- A tablet stands on this ledge while it is used in landscape.
- Datum: the front face of the cradle's plastic back plate, and the tablet's lower edge.
- The tablet is 241 mm wide and 9 thick. Its back lies 4 mm in front of the plate, on foam. Clips at its sides keep it from falling forward.
- The plate gives a tab 112 mm wide that reaches 9 mm below the tablet's edge. It has two M3 threads, 8 mm deep, 70 mm apart and 4.5 mm below that edge.
- Load: 10 N of weight and 15 N from a hand, downward on the front 3 mm of the tablet's edge, since its back is rounded.
- It must not scratch the tablet's painted edge, which is set down on it daily.
- Wiped with detergent.
- 50 a year.

Acetal is kind to a painted edge, slides well and bears detergent. At this number it is milled from bar.

The ledge is a plain block, 96 mm long and 9 mm high, so it fills the tab's depth exactly. It stands 14 mm out from the plate. The tablet's front lies at 13 mm, so all of the edge lies above the ledge, with 1 mm to spare. It has no lip, since the clips already hold the tablet.

Two M3 x 16 cap screws hold it from the front. Their heads sink into pockets 6 mm wide and 4 deep, which leaves 1.5 mm of wall above and below, and 6 mm of thread in the plate.

The load of 25 N acts 11.5 mm from the plate and tips the block with 0.29 N m. Over 4.5 mm that pulls about 32 N on each screw, which is little for threads in plastic. The ends have 3 mm radii.

CAD program (FreeCAD, mm):

```python
"""Ledge. Z points forward from the plate's front face at z = 0, and Y up; the tablet's lower edge lies at y = -83."""

import FreeCAD as App
import Part
from FreeCAD import Vector

CLEAR = {3: 3.4, 4: 4.5, 5: 5.5, 6: 6.6}

TABLET_H = 186
TABLET_RISE = 10
LEDGE_W, LEDGE_H, LEDGE_T, LEDGE_SINK = 96, 9, 14, 4
LEDGE_Y = TABLET_RISE - TABLET_H / 2 - LEDGE_H / 2
LEDGE_SCREWS = [(x, LEDGE_Y) for x in (-35, 35)]

ledge = Part.makeBox(LEDGE_W, LEDGE_H, LEDGE_T, Vector(-LEDGE_W / 2, LEDGE_Y - LEDGE_H / 2, 0))
corners = [e for e in ledge.Edges if e.BoundBox.ZLength > LEDGE_T / 2]
ledge = ledge.makeFillet(3, corners)

for x, y in LEDGE_SCREWS:
    hole = Part.makeCylinder(CLEAR[3] / 2, LEDGE_T, Vector(x, y, 0))
    counterbore = Part.makeCylinder(6 / 2, LEDGE_SINK, Vector(x, y, LEDGE_T - LEDGE_SINK))
    ledge = ledge.cut(hole).cut(counterbore)

result = ledge
Part.show(result)
```
